This shaft carries one driven wheel of a 5 t vehicle overhung and turns it. z = 0 is the wheel's middle, positive outward; sizes in mm.

- Wheel: web from z = -12 to 12, bore 70, then a clamp ring to z = 18. Eight M12 x 50 bolts on a 138 circle come from outside, their tips at z = -29.5.
- Lip seal for a running diameter of 110, from z = -36 to -48.
- Taper roller bearing 32014 X (bore 70, 25 wide), back face at z = -52.
- Taper roller bearing 30212 (bore 60), back face at z = -152, set by a nut M60 x 2, 13 wide.
- Gearbox: hollow shaft of 50 from z = -175 to -265, with a key 14 x 9 x 80.

Both bearings go on from the gearbox end. The floor's 16.4 kN acts up to 70 either side of the wheel's middle. Braking adds up to 3.2 kN along the axle, at the floor, 203 below the axis. Torque is 360 N m, 720 at the motor's full peak. 160 a year.

Apart from its keyway and bolt holes this shaft is round, and from its flange it steps down toward the gearbox, so it is turned from heat-treated 42CrMo4 bar. The bearing seats, seal land and keyed end are then ground in one setting, which keeps them true to each other.

With the load 70 outboard, the lever to the 70 seat's shoulder is 122: 16.4 x 0.122 = 2.0 kN m. The side force adds 3.2 x 0.203 = 0.65 kN m, which makes 79 MPa in all. That shoulder has a radius of 1.5.

- A 69.9 spigot centres the wheel and ends 1 short of the clamp ring's face.
- The flange is 166 across and 20 thick, so the M12 bolts hold in 17.5 of thread.
- Between the seats the shaft is relieved to 66. The 70 bearing slides freely over that and over the 60 seat, and is pressed only at its own place.
- The thread ends at z = -168. The 50 end runs on to -262, 3 short of the gearbox bore's floor.
- The keyway is 5.5 deep. Peak torque gives 29 MPa in the plain 50 section, and about 42 in the round of 44.5 that the keyway leaves.

The part in CadQuery (millimetres):

```python
"""Wheel shaft. z = 0 is the wheel's middle. The thread M60 x 2 takes the lock nut."""

import cadquery as cq

WEB_T = 12
WHEEL_BORE = 70
HUB_BOLTS, HUB_CIRCLE = 8, 138
RING_T = 6
FLANGE_D, FLANGE_T = 166, 20
SEAL_D = 110
SHOULDER_D, SHOULDER_AT = 80, 49
BEARING_D = 60
OUTER_BEARING_D, OUTER_BEARING_T = 70, 25  # taper roller bearing 32014 X, next to the wheel; it passes freely over the inner seat
BEARING_OUTER = 52
OUTER_SEAT = OUTER_BEARING_D + 0.02
CONE_SEAT = BEARING_D + 0.02
WAIST_D, WAIST_END, WAIST_RAMP = 66, 126, 4  # the relief between the two seats
THREAD_END = 168
STUB_D, SHAFT_END = 50, 262
KEY_W = 14
KEY_L = 80
KEY_DEEP = 5.5
KEY_AT = 216
SPIGOT_D = WHEEL_BORE - 0.1
SHAFT_STUB_D = STUB_D - 0.04
SPIGOT_TIP = WEB_T + RING_T - 1


def turned(*points):
    """A round piece from its half section (radius, z)."""
    return cq.Workplane("XZ").polyline(points).close().revolve(360, (0, 0, 0), (0, 1, 0))


spigot, seat, stub, back, tip = SPIGOT_D / 2, CONE_SEAT / 2, SHAFT_STUB_D / 2, -WEB_T - FLANGE_T, SPIGOT_TIP
outer, waist, step = OUTER_SEAT / 2, WAIST_D / 2, -BEARING_OUTER - OUTER_BEARING_T
shaft = turned((0, tip), (spigot - 1, tip), (spigot, tip - 1), (spigot, -WEB_T), (FLANGE_D / 2, -WEB_T), (FLANGE_D / 2, back + 1), (FLANGE_D / 2 - 1, back),
               (SEAL_D / 2, back), (SEAL_D / 2, 2 - SHOULDER_AT), (SEAL_D / 2 - 1, -SHOULDER_AT), (SHOULDER_D / 2, -SHOULDER_AT), (SHOULDER_D / 2, -BEARING_OUTER),
               (outer, -BEARING_OUTER), (outer, step), (waist, step - WAIST_RAMP), (waist, WAIST_RAMP - WAIST_END), (seat, -WAIST_END),
               (seat, 1.5 - THREAD_END), (seat - 1.5, -THREAD_END), (stub, -THREAD_END), (stub, 1 - SHAFT_END), (stub - 1, -SHAFT_END), (0, -SHAFT_END))
shaft = (
    shaft.edges("%CIRCLE")
    .filter(lambda e: abs(e.radius() - outer) < 1e-4 and abs(e.Center().z + BEARING_OUTER) < 1e-4)
    .fillet(1.5)
)
shaft = (
    shaft.copyWorkplane(cq.Workplane("XY"))
    .polarArray(HUB_CIRCLE / 2, 0, 360, HUB_BOLTS)
    .hole(12)
)
keyway = (
    cq.Workplane("YZ", origin=(STUB_D / 2 - KEY_DEEP, 0, -KEY_AT))
    .slot2D(KEY_L, KEY_W, 90)
    .extrude(KEY_DEEP)
)

result = shaft.cut(keyway)
```
